Between a mill's 30 kW motor and its reducer, a coupling with a 315 mm brake disc spins at 1470 rpm. A guard in two halves encloses it; this is the front half, on the brake's side. The whole drive stands in a housing whose panels come off only with tools.

The datum is the reducer's face, on the shaft's axis. The motor begins 220 mm away. The reducer has M8 threads on a 400 mm circle, two of them in front, at 45° above and below the horizontal. The top of its foot is 180 below the axis, and the foot reaches 45 mm toward the motor. The rear half is an octagon's half, 350 across flats. It meets this one in the vertical plane through the axis, with M6 screws 191 above and below the axis, 189 from the reducer. Two half end plates of 2 mm, with a 150 mm hole round the shaft, are welded into each half, 4 and 217 mm from the reducer.

The brake caliper is level with the axis, 110 high, and reaches from 12 to 104 mm, and its 88 mm spring chamber, centred 149 out from the axis, on to 184. It stands 223 out from the axis, floats 3 mm toward the motor, and must come out forward for new pads with the guard in place. 60 a year.

The caliper has to pass through this guard, so its front wall is cut out in two steps. The first is 116 high and reaches 110 mm from the reducer; the second, for the spring chamber, is 94 high and reaches 190. That leaves at least 3 mm round the brake, with its float allowed for. The caliper comes out forward while the guard stays on.

The round chamber is narrower where it crosses the wall, so the gap above and below it is 9 mm. A finger can pass there and reach the disc, within 60 mm. The mill therefore runs only with its housing shut, and the isolator is locked off before a panel or the caliper is removed.

The half is laser cut from 2 mm DC01, folded, and powder coated once its end plates are welded in. Half an octagon needs only straight bends, where a round shell would have to be rolled. Its walls stand 173 mm from the axis inside, 15.5 mm clear of the disc. At 219 mm long it ends 1 mm short of the motor.

Two tabs on the sloping walls are bolted to the reducer. Their holes are 11 mm for M8, so the guard can be centred on the shaft. A bolt's head, 13 across flats, hardly covers such a hole, so a washer 23 mm wide and 4 thick goes under each. Lips 28 mm wide, above and below, take one M6 screw each and join it to the rear half. They start 48 mm from the reducer, 3 mm beyond its foot.

The part in FreeCAD (millimetres):

```python
"""Front brake guard."""

import math
import FreeCAD as App
import Part
from FreeCAD import Vector

SIDES = (-1, 1)
REDUCER_X = 1220
REDUCER_W = 320
REDUCER_BOSS = 20
REDUCER_FACE = REDUCER_W / 2 + REDUCER_BOSS
MOTOR_X = 820
BRAKE_X = 982
CALIPER_W = 92
CALIPER_FLOAT = 3
CALIPER_H = 110
CHAMBER_D = 88
CHAMBER_L = 80
SHROUD_R = 175
SHROUD_CIRCLE = 400
SHROUD_TAB = (60, 42)
SHROUD_ROOM = 3
SHROUD_LIP, SHROUD_LIP_FROM, SHROUD_SCREW = 28, 48, (SHROUD_R + 16, 30)  # where the halves are screwed together
SHROUD_X = REDUCER_X - REDUCER_FACE
SHROUD_L = SHROUD_X - MOTOR_X - 1
SHEET = 2
BEND_R = 2
CLEAR = {6: 6.6, 10: 11}


def outline(corners):
    """A face in XY through corners (u, v, radius)."""
    points = [Vector(u, v, 0) for u, v, r in corners]
    bends = []
    for k, p in enumerate(points):
        r = corners[k][2]
        a = (points[k - 1] - p).normalize()
        b = (points[(k + 1) % len(points)] - p).normalize()
        half = a.getAngle(b) / 2
        middle = p + (a + b).normalize() * (r / math.sin(half) - r)
        bends.append((p + a * (r / math.tan(half)), middle, p + b * (r / math.tan(half))))
    edges = []
    for k, (start, middle, end) in enumerate(bends):
        edges.append(Part.LineSegment(bends[k - 1][2], start).toShape())
        if corners[k][2]:
            edges.append(Part.Arc(start, middle, end).toShape())
    return Part.Face(Part.Wire(edges))


def folded(line, t=SHEET, r=BEND_R):
    """The section of a bent sheet that lies to the left of line."""
    points = [Vector(x, y, 0) for x, y in line]
    normals = [Vector(a.y - b.y, b.x - a.x, 0).normalize() for a, b in zip(points, points[1:])]
    right, left = [], []
    for k, p in enumerate(points):
        a, b = normals[max(k - 1, 0)], normals[min(k, len(normals) - 1)]
        q = p + (a + b) * (t / (1 + a.dot(b)))
        bent, leftward = 0 < k < len(normals), a.cross(b).z > 0
        right.append((p.x, p.y, (r + t * leftward) * bent))
        left.append((q.x, q.y, (r + t * (not leftward)) * bent))
    return outline(right + left[::-1])


def foot_tabs(r, w, reach, turns):
    """Tabs on z = 0, bent outward from walls that stand r from the z axis."""
    tab = folded([(r + reach, SHEET), (r, SHEET), (r, 10)]).extrude(Vector(0, 0, w))
    tab.translate(Vector(0, 0, -w / 2))
    tab.rotate(Vector(0, 0, 0), Vector(1, 0, 0), 90)
    return [tab.rotated(Vector(0, 0, 0), Vector(0, 0, 1), turn) for turn in turns]


def half_octagon(r):
    side = r * math.tan(math.pi / 8)
    return [(side, -r), (r, -side), (r, side), (side, r)]


def shroud_blank(length):
    """The +x half of a coupling's guard, which stands on the reducer at z = 0."""
    bend, lip = SHEET + BEND_R, SHROUD_R + SHROUD_LIP
    line = [(SHEET, -lip), (SHEET, -SHROUD_R), *half_octagon(SHROUD_R), (SHEET, SHROUD_R), (SHEET, lip)]
    wall = folded(line).extrude(Vector(0, 0, length - bend))
    wall.translate(Vector(0, 0, bend))
    # The lips start farther from the reducer than the wall, clear of its foot
    wall = wall.cut(Part.makeBox(bend, 2 * lip, SHROUD_LIP_FROM - bend, Vector(0, -lip, bend)))
    blank = wall.multiFuse(foot_tabs(SHROUD_R, *SHROUD_TAB, (-45, 45))).removeSplitter()

    holes = []
    for turn in (-45, 45):  # for M8, with play to centre it
        t = math.radians(turn)
        place = Vector(SHROUD_CIRCLE / 2 * math.cos(t), SHROUD_CIRCLE / 2 * math.sin(t), 0)
        holes.append(Part.makeCylinder(CLEAR[10] / 2, SHEET, place))
    for s in SIDES:
        place = Vector(0, s * SHROUD_SCREW[0], length - SHROUD_SCREW[1])
        holes.append(Part.makeCylinder(CLEAR[6] / 2, SHEET, place, Vector(1, 0, 0)))
    return blank.cut(holes)


def make_front_brake_guard():
    """The caliper and its spring chamber go in through it, so that it stays on when the pads are changed."""
    caliper = SHROUD_X - BRAKE_X + CALIPER_W / 2 + CALIPER_FLOAT
    guard = shroud_blank(SHROUD_L)
    for height, reach in ((CALIPER_H, caliper), (CHAMBER_D, caliper + CHAMBER_L)):
        width = height + 2 * SHROUD_ROOM
        opening = Part.makeBox(SHEET, width, reach + SHROUD_ROOM, Vector(SHROUD_R - SHEET, -width / 2, 0))
        corners = [e for e in opening.Edges if e.BoundBox.XLength > SHEET / 2]
        guard = guard.cut(opening.makeFillet(SHROUD_ROOM, corners))
    return guard.removeSplitter()


result = make_front_brake_guard()
Part.show(result)
```
